This fills half of a catamaran's platform, between two 0.8 mm plywood skins 8 mm apart. One piece serves both sides, turned over. Two a year.

Positions are x/y in mm from the centreline and the bow.

- Platform edge (x/y/corner radius): 265/327/4, 265/388/10, 165/452/60, 80/565/100, 150/722/200, 258/838/10, 272/842/4, 272/886/4.
- Fore window: 170/368/8, 0/465/150. Aft window: 125/836/10, 0/650/30.
- A wooden rim 3.5 mm wide follows edge and windows; a strip 3.5 mm wide lies on the centreline.
- Wooden blocks: 40 round at 0/507; 14 wide along x = 0 from y 472 to 564; 87 x 35 at 0/534.2; 40 x 14 at 0/879; 14 wide, round-ended, from 208/352 and 214/861 outboard.
- The mast presses down with 110 N at 0/507. The skins see about 9 MPa and mustn't buckle.
- Keep it light. It must not soak up water.

The skins need backing everywhere, but full backing only where the mast's load runs. I use rigid closed-cell PMI core foam, 8 mm thick, laser cut under fume extraction to the frame's opening with 0.1 mm left for glue. PVC core foam must not take its place under the laser, where it gives off hydrogen chloride.

From the mast to the fore pads the foam is solid. Behind that, and in the strip ahead of the fore window, it has square cells of 26 mm with 4 mm webs. A 0.8 mm plywood skin over such a cell dimples at about 2 x 8,000 x (0.8/26)² = 15 MPa, above the 9 MPa it sees.

Cells that meet the frame are trimmed to keep a 4 mm edge for bonding. Slivers smaller than a fifth of a cell stay solid, since they would save almost nothing. Both faces are flat and alike, so the piece turns over for the other side.

CAD program (build123d, mm):

```python
"""Platform foam. Fills the core's frame and is bonded to both skins, which span no more than a cell. It is turned over for starboard."""

import functools
from build123d import *

HULL_X = 240
HULL_LENGTH = 1000
GLUE_LINE = 0.1
PAD = (80, 50, 12)
PAD_AT = {"fore": (230, 352), "aft": (236, 861)}
PAD_BOLTS = (-22, 22)
CORE_T = 8
CORE_RIM = 3.5
PLATFORM_EDGE = [(265, 327, 4), (265, 388, 10), (165, 452, 60), (80, 565, 100), (150, 722, 200), (258, 838, 10), (272, 842, 4), (272, 886, 4)]  # x, y, radius
FORE_WINDOW = [(-170, 368, 8), (170, 368, 8), (0, 465, 150)]
AFT_WINDOW = [(125, 836, 10), (-125, 836, 10), (0, 650, 30)]
STEP_BLOCK_D, SCREW_BLOCK = 40, 14  # solid plywood round the mast socket and the screws
CELL, CELL_WEB, AFT_CELLS, FORE_CELLS = 26, 4, (9, 11), 5  # the foam is solid from the mast step to the fore pads, and lightened elsewhere
WINCH_MOUNT = (60, 28)
SERVO = (20, 40, 27)
SERVO_SHAFT = 10
BAR_Y = 870
GUIDE = (40, 31)
GUIDE_SCREW_Y = BAR_Y + 9
MAST_Y = 507
SAIL_MODULE = 0.8
WHEEL_TEETH = 51
WINCH_TEETH = 17
WINCH_Y = MAST_Y + SAIL_MODULE * (WHEEL_TEETH + WINCH_TEETH) / 2
WINCH_MIDDLE = (SERVO[1] / 2 - SERVO_SHAFT, WINCH_Y)
COVER_SCREWS = (-28, 50)
CUT, KEEP = Mode.SUBTRACT, Mode.INTERSECT


def rounded_outline(corners):
    """A polygon of (x, y, radius) corners."""
    with BuildSketch() as shape:
        Polygon(*[c[:2] for c in corners], align=None)
        for x, y, radius in corners:
            fillet(shape.vertices().sort_by_distance((x, y, 0))[0], radius)
    face = shape.sketch.face()
    return face if face.normal_at().Z > 0 else -face


@functools.cache
def platform_faces():
    edge = PLATFORM_EDGE + [(-x, y, r) for x, y, r in PLATFORM_EDGE[::-1]]
    return rounded_outline(edge), rounded_outline(FORE_WINDOW), rounded_outline(AFT_WINDOW)


@functools.cache
def core_pocket(gap=0.0):
    """The port one of the two openings in the core's frame, drawn in by gap."""
    outline, *windows = platform_faces()
    rim, block = CORE_RIM + gap, SCREW_BLOCK + 2 * gap
    with BuildSketch() as pocket:
        add(Face(outline.outer_wire().offset_2d(-rim, Kind.INTERSECTION)))
        add([Face(w.outer_wire().offset_2d(rim)) for w in windows], mode=CUT)
        for x, y in PAD_AT.values():
            SlotCenterPoint((x + PAD[0], y), (x + PAD_BOLTS[0], y), block, mode=CUT)
        with Locations((0, MAST_Y)):
            Circle(STEP_BLOCK_D / 2 + gap, mode=CUT)
        SlotCenterPoint((0, MAST_Y + sum(COVER_SCREWS) / 2), (0, MAST_Y + COVER_SCREWS[1]), block, mode=CUT)
        with Locations((0, WINCH_Y)):
            Rectangle(WINCH_MOUNT[0] + 2 * (WINCH_MIDDLE[0] + rim), WINCH_MOUNT[1] + 2 * rim, mode=CUT)
        with Locations((0, GUIDE_SCREW_Y)):
            Rectangle(GUIDE[0] + 2 * gap, block, mode=CUT)
        with Locations((CORE_RIM / 2 + gap, 0)):
            Rectangle(2 * HULL_X, HULL_LENGTH, align=(Align.MAX, Align.MIN), mode=CUT)
    return pocket.faces().sort_by(SortBy.AREA)[-1]


pitch, inboard = CELL + CELL_WEB, CORE_RIM + CELL_WEB + CELL / 2
with BuildPart() as foam:
    with BuildSketch(mode=Mode.PRIVATE) as cells:
        with Locations((inboard, PLATFORM_EDGE[-1][1] - inboard)), GridLocations(pitch, pitch, *AFT_CELLS, align=(Align.MIN, Align.MAX)):
            RectangleRounded(CELL, CELL, 2)
        with Locations((inboard, (PLATFORM_EDGE[0][1] + FORE_WINDOW[0][1]) / 2)), GridLocations(pitch, pitch, FORE_CELLS, 1, align=Align.MIN):
            RectangleRounded(CELL, CELL, 2)
        add(core_pocket(GLUE_LINE + CELL_WEB), mode=KEEP)
    with BuildSketch():
        add(core_pocket(GLUE_LINE))
        add([cell for cell in cells.faces() if cell.area > CELL ** 2 / 5], mode=CUT)
    extrude(amount=CORE_T / 2, both=True)

result = foam.part
```
